- Carries the magnet rotor of a flat elbow motor and drives a sun roller.
- Datum: the axis, with z = 0 at the end face of the planet rollers beside the motor.
- Magnet rotor: 17 mm bore, 5 mm wide, from z = 3.5 to 8.5.
- Bearings: two, side by side, each 4 x 9 x 4 mm, on a fixed 4 mm spindle that enters from the far side; they lie between z = 3.7 and 11.7.
- Sun roller: 7.52 mm stub from z = 0.2 to 3.3.
- Room: the planets end at z = 0, the motor case's floor is at z = 12.2, and the stator's bore is 25 mm.
- 0.06 N m at peak, 9,300 rpm.
- One per elbow, 60 elbows a year.

There are only 12 mm between planets and case, too little for a bearing at each end of the rotor. So the shaft is a sleeve with both bearings inside it, and the magnets sit straight over them.

The outside is 16.96 mm, which leaves 0.04 mm for glue under the rotor. A 19 mm flange at z = 3.5 sets the rotor's place and stays 0.2 mm clear of the planets. Inside, a bore just under 9 mm grips the bearings' outer rings and ends in a 0.75 mm shoulder. Beyond it, a 7.5 mm bore takes the sun's stub with a 0.02 mm press. The sleeve stops at z = 11.7, half a millimetre from the case.

At 9,300 rpm it has to run true. I turn it from 42CrMo4, with bearing bore, sun bore and rotor seat on one axis. The 4 mm wall round the bearings keeps them round.

The model, in CadQuery:

```python
"""Rotor shaft. The planets' end face, z = 0 in the brief, lies at z = 10.7 here."""

import cadquery as cq

BOND = 0.04
SEAT = 0.006  # bearings sit on k5 shafts and in N7 bores
ROTOR_BEARING = (4, 9, 4)
RING_END = 10.9
SUN_STUB = 7.5
STATOR_START = 14.2
ROTOR_BORE = 17
CASE_FLOOR = 22.9
SPINDLE_COLLAR = CASE_FLOOR - 0.5

# flange
piece = (
    cq.Workplane("XY", origin=(0, 0, RING_END))
    .circle((ROTOR_BORE + 2) / 2)
    .extrude(STATOR_START - RING_END)
    .faces("<Z").edges().chamfer(0.3)
)

# rotor seat
piece = (
    piece.faces(">Z").workplane()
    .circle((ROTOR_BORE - BOND) / 2)
    .extrude(SPINDLE_COLLAR - STATOR_START)
    .faces(">Z").edges().chamfer(0.4)
)

# bore for the two bearings, and the sun's passage below it
piece = (
    piece.faces(">Z").workplane()
    .cboreHole(SUN_STUB, ROTOR_BEARING[1] - SEAT, 2 * ROTOR_BEARING[2])
    .faces(">Z").edges(cq.selectors.RadiusNthSelector(0)).chamfer(0.3)
)

result = piece
```
